We need the first pinion of a wheel drive for a floor robot, two per robot, so 120,000 a year. It sits on a brushed motor's 2 mm knurled shaft, which ends 5.6 mm above the motor's face. The gear case's plate covers that face up to 1.6 mm.

The mating wheel is nylon: 52 teeth, module 0.5, 20° pressure angle, profile shift −0.3, its axis 16 mm from the shaft. Its teeth lie between 2.2 and 5.4 mm above the motor's face.

The motor runs at 4,900 rpm in both directions. A snagged wheel can draw 12.5 mN·m from it. The case is closed but not oiled.

The centre distance settles the tooth count: 16 = 0.5 × (52 + z) / 2 gives 12 teeth. An unshifted 20° gear undercuts below 17 teeth, so the profile is shifted by +0.3, which also balances the wheel's −0.3 and keeps the centre distance.

Acetal runs well against nylon without oil, and moulding forms the teeth and bore in one shot. The pinion is 3.6 mm long, from 2.0 to 5.6 mm above the motor's face. It therefore overlaps the wheel by 0.2 mm at each end and stays 0.4 mm clear of the plate.

The bore is 1.94 mm, a 0.06 mm press on the knurls, with a small lead-in. About 1.5 mm of plastic remains between bore and tooth root. The snag load is 12.5 / 3 = 4.2 N at the pitch circle, or roughly 9 MPa in a tooth with a form factor of 0.3.

The model, in build123d:

```python
"""Wheel pinion. z = 0 is its end toward the motor, 2 mm above the motor's face; z points away from the motor."""

import math
from build123d import *

WHEEL_STAGES = [(0.5, 12, 52), (0.6, 12, 48), (0.8, 13, 42)]  # module, pinion, wheel: 56 to 1
SHIFT = 0.3


def polar(r, angle, about=(0, 0)):
    return about[0] + r * math.cos(math.radians(angle)), about[1] + r * math.sin(math.radians(angle))


def outline(*points):
    """A closed polygon; a third number rounds that corner."""
    face = Face(Wire.make_polygon([p[:2] for p in points]))
    for x, y, r in (p for p in points if len(p) == 3):
        face = face.fillet_2d(r, [face.vertices().sort_by_distance((x, y, 0))[0]])
    return face if face.normal_at().Z > 0 else -face


def teeth(module, count, shift=0, gap_first=False):
    """A 20 degree involute spur gear, thinned for a backlash of 0.2 module. A tooth lies on +x, or a gap on -x."""
    pitch, angle = module * count / 2, math.radians(20)
    base, tip, root = pitch * math.cos(angle), pitch + module * (1 + shift), pitch - module * (1.25 - shift)
    involute = lambda a: math.tan(a) - a
    half = lambda r: math.degrees((math.pi / 2 + 2 * shift * math.tan(angle) - 0.1) / count + involute(angle) - involute(math.acos(min(base / r, 1))))
    low = base if base > root + 0.1 else root
    radii, edges = (low, (max(low, base) + tip) / 2, tip), []
    for k in range(count):
        at = 360 * k / count + (180 + 180 / count if gap_first else 0)
        for side in (-1, 1):
            edges.append(Edge.make_three_point_arc(*[polar(r, at + side * half(r)) for r in radii]))
            if low > root:
                edges.append(Edge.make_line(polar(root, at + side * half(low)), polar(low, at + side * half(low))))
        edges.append(Edge.make_line(polar(tip, at - half(tip)), polar(tip, at + half(tip))))
        edges.append(Edge.make_line(polar(root, at + half(low)), polar(root, at + 360 / count - half(low))))
    return Face(Wire(edges))


def spun(*profile):
    """A profile of (r, z) revolved about z, with its seam toward -y."""
    return Solid.revolve(Plane.XZ * outline(*profile), 360, Axis.Z).rotate(Axis.Z, -90)


def seat(d, mouth, floor, at=(0, 0), lead=0.3):
    """A bore with a lead-in chamfer at its mouth."""
    into = math.copysign(1, floor - mouth)
    add(Pos(*at) * spun((0, mouth), (d / 2 + lead, mouth), (d / 2, mouth + lead * into), (d / 2, floor), (0, floor)), mode=Mode.SUBTRACT)


stage = WHEEL_STAGES[0]
bore = 2
length = 3.6

with BuildPart() as pinion:
    extrude(teeth(stage[0], stage[1], SHIFT), length, dir=(0, 0, 1))
    seat(bore - 0.06, 0, length, lead=0.2)  # pressed on the motor's knurled shaft

result = pinion.part
```
